- Pivot pin for the linkage of a walking robot's leg: four to a leg, 24 a year.
- Measured from the outer face of the first bar: that bar fills 0 to 3 mm and the second 17 to 20 mm. Both have reamed 5 mm holes.
- Between them a bronze bush with a 5 mm bore, from 3.1 to 16.9 mm, swings on the pin.
- The pin must not turn in the first bar, and must keep the second from moving outward.
- Worst load: 740 N across the pin, spread along the bush and carried by the two bars.
- The link has to come apart with hand tools. Dry room, no regular oiling.

All the wear should fall on the bronze, so the pin is fixed in one bar. Its first 3 mm are 5.03 mm in diameter, a press fit; the rest is 4.94 mm and runs in the bush and slips through the second bar.

The bars' middles are 17 mm apart and the load spreads over 13.8 mm. The moment is 370 × (8.5 − 3.45) = 1.87 N m, which gives 158 MPa in 4.94 mm. Stainless 303 yields at roughly 240 MPa, turns cleanly and needs no plating in a dry room.

An 8 mm head, 1.2 mm thick, stops the pin against the first bar. At the other end a groove of 4 mm diameter takes a standard E-clip. It starts at 20.2 mm, so the bars keep 0.2 mm of play, and the clip comes off with a screwdriver. The pin ends at 22.5 mm with a chamfer to lead it in.

The model, in OpenSCAD:

```openscad
// Link pin.

$fn = 96;

PRESS = 0.03;
// running clearance, of which a bush takes up 0.02 to 0.04 as it is pressed in; end play; lead-in
RUN = 0.06;
PLAY = 0.1;
EDGE = 0.3;
BAR_T = 3;
LINK_GAP = 14;
PIN_D = 5;
PIN_HEAD = 8;
PIN_HEAD_T = 1.2;
PIN_LENGTH = 22.5;
CLIP = [4, 9, 0.7];  // DIN 6799 4

CLIP_Z = LINK_GAP + 2 * (BAR_T + PLAY);  // from under a link pin's head
CLIP_GROOVE = CLIP[2] + 0.05;

head_r = PIN_HEAD / 2;
press_r = (PIN_D + PRESS) / 2;
run_r = (PIN_D - RUN) / 2;
groove_r = CLIP[0] / 2;

rotate_extrude()
    polygon([
        [0, -PIN_HEAD_T],
        // head
        [head_r - EDGE, -PIN_HEAD_T],
        [head_r, -PIN_HEAD_T + EDGE],
        [head_r, 0],
        // press fit in the bar
        [press_r, 0],
        [press_r, BAR_T],
        // running length
        [run_r, BAR_T],
        [run_r, CLIP_Z],
        // clip groove
        [groove_r, CLIP_Z],
        [groove_r, CLIP_Z + CLIP_GROOVE],
        // end, with its lead-in
        [run_r, CLIP_Z + CLIP_GROOVE],
        [run_r, PIN_LENGTH - EDGE],
        [run_r - EDGE, PIN_LENGTH],
        [0, PIN_LENGTH]
    ]);
```
